The right boot of a standing toy is made of two halves; this is the outer one. The boots should be heavy, to steady a large head: the toy's centre of mass is 53 mm up, within 2 mm of the ankle fore and aft, and it must stand on a 10° slope.

Datum: on the sole, under the ankle, at the seam; x toward the toe.

- Leg: a drum 14.6 across and 7.2 wide, centred on the seam at height 21, with a 4.6 bore. A rubber ring in its face, 1.5 cord, needs 0.3 squeeze when the boot's faces are 7.4 apart. A lug 2 mm thick and 4 mm wide, centred on the seam, reaches 10 mm below the axis; stop it at ±20°.
- Inner half: its face at the drum is 3.7 past the seam. It brings M2 x 6 thread-rolling screws at heights 21 and 6, head seats 4.8 and 1.3 past the seam, the lower one in a 4.4 socket 0.3 deep.
- Pull of 70 N; twist of 0.34 N m at the stops.
- 50,000 a year.

On a 10° slope the centre of mass moves 53 x tan 10° = 9.3 mm. The sole reaches 15.9 mm behind the ankle and 19 mm ahead, which leaves a margin. Zinc puts the weight low, and die casting gives a 1 mm wall with most faces drafted 1.5 to 2° toward the seam. The shin guard above the collar is about 6 mm deep from front to rear, and solid zinc that thick beside 1 mm walls tends to sink and turn porous. So the guard is cored from the seam to walls of 1.5 mm. Its tip, above height 26.5, stays solid and just under 3 mm thick, because the die's core would get thinner than about 1 mm there.

The ankle's spigot is 4.4 mm thick at its root. It runs from this half's cheek through the drum and ends on the inner half's face. It sets the cheeks 7.4 mm apart, so the screw can be driven home without changing the ring's squeeze. The screw threads into the spigot's cored hole, 1.9 mm at the mouth. A domed cheek backs the drum.

Two posts, 2 mm across at their tips, stand 9.2 mm from the axis and 32.6° either side of straight down. They meet the lug at 20° each way. An open gap between each post and the round backing of the cheek would narrow from 0.3 mm to about 0.1 mm at the boot's wall, and die steel that thin breaks. So a web 2 mm wide fills each gap, from 3.7 mm off the seam out to the wall, and the steel beside it is at least 0.8 mm thick. The lug ends 2 mm off the seam and clears it.

A 4.2 mm boss takes the lower screw, and its 4.1 mm spigot, 0.3 mm high, lines up the halves near the sole.

CAD program (CadQuery, mm):

```python
"""Right boot outer."""

import math
import cadquery as cq

# the shell's seam is the plane y = 0; this half lies toward -y, and depths are measured from the seam that way
draft, least_draft, zinc_draft, skin_draft = 0.8, 0.6, 2, 1.5
play = 0.1
line_width, line_depth = 0.5, 0.3
large_boss = 4.2
short_screw = 6
zinc_pilot = 1.9  # at its mouth, and 1.8 at the tip of a thread-rolling M2 screw (DIN 7500)
well_floor, boss_step = 1.3, 0.3
knee_z = 21
knee_travel = 20
ring_d = 4.2
boot_rows = [(0, -15.9, 19, 8.6, 8), (1, -16.6, 19.7, 8.9, 8), (4, -16.9, 20, 9.1, 8), (7.5, -16.6, 18.8, 9, 7), (10.3, -15.5, 17.7, 8.8, 6.5), (13.2, -12.9, 16.6, 8.4, 6.5),
             (20.4, -10, 13.9, 7.5, 6), (25, -8, 12, 6.5, 5), (28, -6.5, 10, 5.2, 4), (29.3, -5, 8.2, 3.4, 4)]
boot_wall = 1
boot_barrel, toe_fullness = 0.27, 4  # how much narrower heel and toe are than the middle, and how round the toe is
collar_z, shin_x = 20.4, 6.4
shin_wall, shin_core_top = 1.5, 26.5  # higher up, the die's core would get too thin
drum_radius, drum_width, cheek_half = 7.3, 7.4, 7.1
drum_room = 2 * drum_radius + 0.6
knee_spigot = 4.4
knee_well_floor = 4.8
knee_lug = 2
knee_lug_radius = 9.2
boot_screw_z = 6
heel_tab, heel_tab_half = [(-16.4, 0.6), (-17.5, 3), (-17.4, 7.4), (-16.2, 8.4), (-15.4, 8.4), (-15.4, 0.6)], 4.4
boot_slots, boot_slot_slope = [(9.6, 16.2, 4.6, 1.5), (13.2, 11.6, 3, 1.4)], 76
toe_mark = (17.2, 4.2, 3, 1.4)


def sin(degrees):
    return math.sin(math.radians(degrees))


def cos(degrees):
    return math.cos(math.radians(degrees))


def tan(degrees):
    return math.tan(math.radians(degrees))


def polar(radius, degrees):
    return radius * cos(degrees), radius * sin(degrees)


def full_circle(degrees, fullness):
    """A point of the unit circle at fullness 2, and of nearly a square at 8."""
    return polar((abs(cos(degrees)) ** fullness + abs(sin(degrees)) ** fullness) ** (-1 / fullness), degrees)


def faired(rows, steps=16):
    """Many rows, on curves that pass through the given ones and never overshoot them."""
    runs = [math.hypot(b[0] - a[0], max(abs(v - u) for u, v in zip(a[1:4], b[1:4]))) for a, b in zip(rows, rows[1:])]
    rates = [[(v - u) / h for u, v in zip(a, b)] for a, b, h in zip(rows, rows[1:], runs)]
    slopes = [rates[0], *([2 * p * q / (p + q) if p * q > 0 else 0 for p, q in zip(a, b)] for a, b in zip(rates, rates[1:])), rates[-1]]
    return [tuple((1 + 2 * t) * (1 - t) ** 2 * a + t * (1 - t) ** 2 * h * p + t * t * (3 - 2 * t) * b + t * t * (t - 1) * h * q
                  for a, b, p, q in zip(rows[k], rows[k + 1], slopes[k], slopes[k + 1]))
            for k, h in enumerate(runs) for t in (i / steps for i in range(steps))] + [rows[-1]]


def interpolated(keys, values, key):
    k = min(max(sum(other <= key for other in keys), 1), len(keys) - 1)
    t = (key - keys[k - 1]) / (keys[k] - keys[k - 1])
    return tuple(a + (b - a) * t for a, b in zip(values[k - 1], values[k]))


def spaced(points, count):
    """So many points at even steps along a dense line of them."""
    run = [0]
    for a, b in zip(points, points[1:]):
        run.append(run[-1] + math.dist(a[:4], b[:4]))
    return [interpolated(run, points, run[-1] * k / (count - 1)) for k in range(count)]


def shrunk(rows, inset):
    """The rows of the surface that lies that far inside."""
    profiles = []
    for column, inward in ((1, 1), (2, -1), (3, -1)):
        line = []
        for before, row, after in zip([rows[0], *rows], rows, [*rows[1:], rows[-1]]):
            rise, shift = after[0] - before[0], after[column] - before[column]
            step = inward * inset / math.hypot(rise, shift)
            if not line or row[0] - shift * step > line[-1][0]:
                line.append((row[0] - shift * step, row[column] + rise * step, row[4]))
        profiles.append(line)
    low, high = max(rows[0][0] + inset, *(p[0][0] for p in profiles)), min(rows[-1][0] - inset, *(p[-1][0] for p in profiles))
    keys = [[point[0] for point in p] for p in profiles]
    found = [[interpolated(k, p, low + (high - low) * (1 - cos(turn)) / 2) for k, p in zip(keys, profiles)] for turn in range(181)]
    return [(a[0], a[1], b[1], c[1], c[2]) for a, b, c in found]


def boot_skin(inset=0):
    """Half of a smooth body, on one side of its seam, lofted through rows along z and drafted all round."""
    rows = faired(boot_rows)
    rows = spaced(shrunk(rows, inset) if inset else rows, 22)
    middle, half_height, past, wires = (rows[0][0] + rows[-1][0]) / 2, (rows[-1][0] - rows[0][0]) / 2, 0.3, []
    for z, x0, x1, depth, fullness in rows:
        fine = []
        for turn in range(181):
            across, out = full_circle(turn, toe_fullness if turn < 90 else fullness)
            y = (depth + past) * out * (1 - boot_barrel * across ** 2) - past
            fine.append(((x0 + x1) / 2 + across * ((x1 - x0) / 2 - y * tan(skin_draft)), -y, z - y * tan(skin_draft) * (z - middle) / half_height))
        points = [cq.Vector(*p) for p in spaced(fine, 21)]
        step = (points[1] - points[0]).Length
        ways = [(cq.Vector(*fine[b]) - cq.Vector(*fine[a])).normalized() * step for a, b in ((0, 1), (-2, -1))]
        curve = cq.Edge.makeSpline(points, tangents=ways, parameters=list(range(21)), scale=False)
        wires.append(cq.Wire.assembleEdges([curve, cq.Edge.makeLine(points[-1], points[0])]))
    one_side = cq.Workplane("XY").box(400, 100, 400).translate((0, -50, 0))
    return cq.Workplane(obj=cq.Solid.makeLoft(wires)).intersect(one_side)


def pin(x, z, d, start, end, taper=draft):
    """A round feature, d across at start, that narrows toward end (widens, if taper is negative)."""
    length = abs(end - start)
    way = cq.Plane(origin=(x, -start, z), xDir=(0.6, 0, 0.8), normal=(0, start - end, 0))
    cone = cq.Solid.makeCone(d / 2, d / 2 - length * tan(taper), length)
    return cq.Workplane(obj=cone.moved(cq.Location(way)))


def pad(outline, start, end, taper=draft):
    """The same for any outline in x and z."""
    near = outline.val()
    far = near.offset2D(-abs(end - start) * tan(taper), "intersection")[0]
    return cq.Workplane(obj=cq.Solid.makeLoft([near.translate(cq.Vector(0, -start, 0)), far.translate(cq.Vector(0, -end, 0))], True))


def polygon(corners):
    return cq.Workplane("XZ").polyline(corners).close()


def rectangle(x, z, width, height, turn=0):
    return cq.Workplane("XZ", origin=(x, 0, z)).transformed(rotate=(0, 0, turn)).rect(width, height)


def slot(x, z, length, width):
    return cq.Workplane("XZ", origin=(x, 0, z)).slot2D(length, width, boot_slot_slope)


def stroke(low, high):
    """The outline of an upright panel line."""
    return rectangle(0, (low + high) / 2, line_width, high - low)


def ring_line(x, z, d, depth):
    return pin(x, z, d + line_width, 1, depth, -draft).cut(pin(x, z, d - line_width, 0.5, depth + 1))


def boot_cuff():
    """What is taken off the boot's body to leave the collar and the shin guard."""
    low, high = (2.6, collar_z), (shin_x, knee_z + 6.6)
    outline = (
        cq.Workplane("XZ")
        .moveTo(*high)
        .lineTo(shin_x, 33)
        .lineTo(-16, 33)
        .lineTo(-16, collar_z)
        .lineTo(*low)
        .threePointArc((shin_x - 0.4, knee_z + 2.4), high)
        .close()
    )
    return pad(outline, 0, 10, -zinc_draft)


def shin_core():
    """The hollow of the shin guard. It is open at the seam, and runs into the boot's room below."""
    rear, low = shin_x + 0.2 + shin_wall, collar_z - 3  # the guard's rear face bulges by 0.2
    block = pad(polygon([(rear, low), (20, low), (20, shin_core_top), (rear, shin_core_top)]), 0, 10, zinc_draft)
    return block.intersect(boot_skin(shin_wall)).cut(pin(0, knee_z, drum_room + 2 * shin_wall, 0, 10, -zinc_draft))


def make_boot():
    """The right boot's inner half, which takes the screws, lies toward +y."""
    half, stop = drum_width / 2, knee_travel + math.degrees(math.asin((knee_lug / 2 + 1) / knee_lug_radius))

    rim_r, rim_y = drum_radius - 2.2, cheek_half - 0.6
    dome_radius = (rim_r ** 2 + 0.6 ** 2) / (2 * 0.6)
    cheek = (
        cq.Workplane(cq.Plane(origin=(0, 0, knee_z), xDir=(0, 0, -1), normal=(-1, 0, 0)))
        .moveTo(0, half - 0.5)
        .lineTo(drum_radius + 0.1, half - 0.5)
        .lineTo(drum_radius, half + 0.6)
        .radiusArc((rim_r, rim_y), -2.9)
        .radiusArc((0, cheek_half), -dome_radius)
        .close()
        .revolve(360, (0, 0, 0), (0, 1, 0))
    )

    room = (
        boot_skin(boot_wall)
        .cut(pad(rectangle(0, collar_z - boot_wall + 10, 50, 20), 0, 10, -zinc_draft))
        .union(shin_core())
        .cut(pin(0, knee_z, 2 * drum_radius + 0.9, half, 10, -zinc_draft))
        .cut(pin(0, boot_screw_z, large_boss, 0, 10, -1.5))
    )
    for s in (1, -1):
        room = room.cut(pin(s * knee_lug_radius * sin(stop), knee_z - knee_lug_radius * cos(stop), 2, 0, 10, -zinc_draft))
    web = knee_lug_radius - 0.9  # webs fill the gaps between the posts and the cheek's backing, too thin for die steel
    for s in (1, -1):
        room = room.cut(pad(rectangle(s * web * sin(stop), knee_z - web * cos(stop), 2, 2, s * stop), half, 10, -zinc_draft))

    casting = boot_skin()
    line_floor = boot_skin(line_depth)
    for line in (
        pad(stroke(1, boot_screw_z - ring_d / 2), 5, 10, -zinc_draft),
        ring_line(0, boot_screw_z, ring_d, 10),
        pad(stroke(boot_screw_z + ring_d / 2, collar_z + 1), 5, 10, -zinc_draft),
    ):
        casting = casting.cut(line.cut(line_floor))
    casting = (
        casting.cut(pad(slot(*toe_mark), 2, 10, -zinc_draft).cut(boot_skin(line_depth / 2)))
        .cut(boot_cuff())
        .union(cheek)
        .union(pad(polygon(heel_tab), 0, heel_tab_half, 4))
        .cut(room)
    )
    for vent in boot_slots:
        casting = casting.cut(pad(slot(*vent), 3, 10, -zinc_draft))
    casting = casting.cut(pin(0, knee_z, drum_room, 0, half, zinc_draft))

    # spigots with the screws' pilots
    return (
        casting.union(pin(0, knee_z, knee_spigot, half, -half, 1.5))
        .union(pin(0, boot_screw_z, large_boss - play, 0, -boss_step, zinc_draft))
        .cut(pin(0, knee_z, zinc_pilot, -half, short_screw - knee_well_floor + 0.6, least_draft))
        .cut(pin(0, boot_screw_z, zinc_pilot, -boss_step, short_screw - well_floor + 0.6, least_draft))
    )


result = make_boot()
```
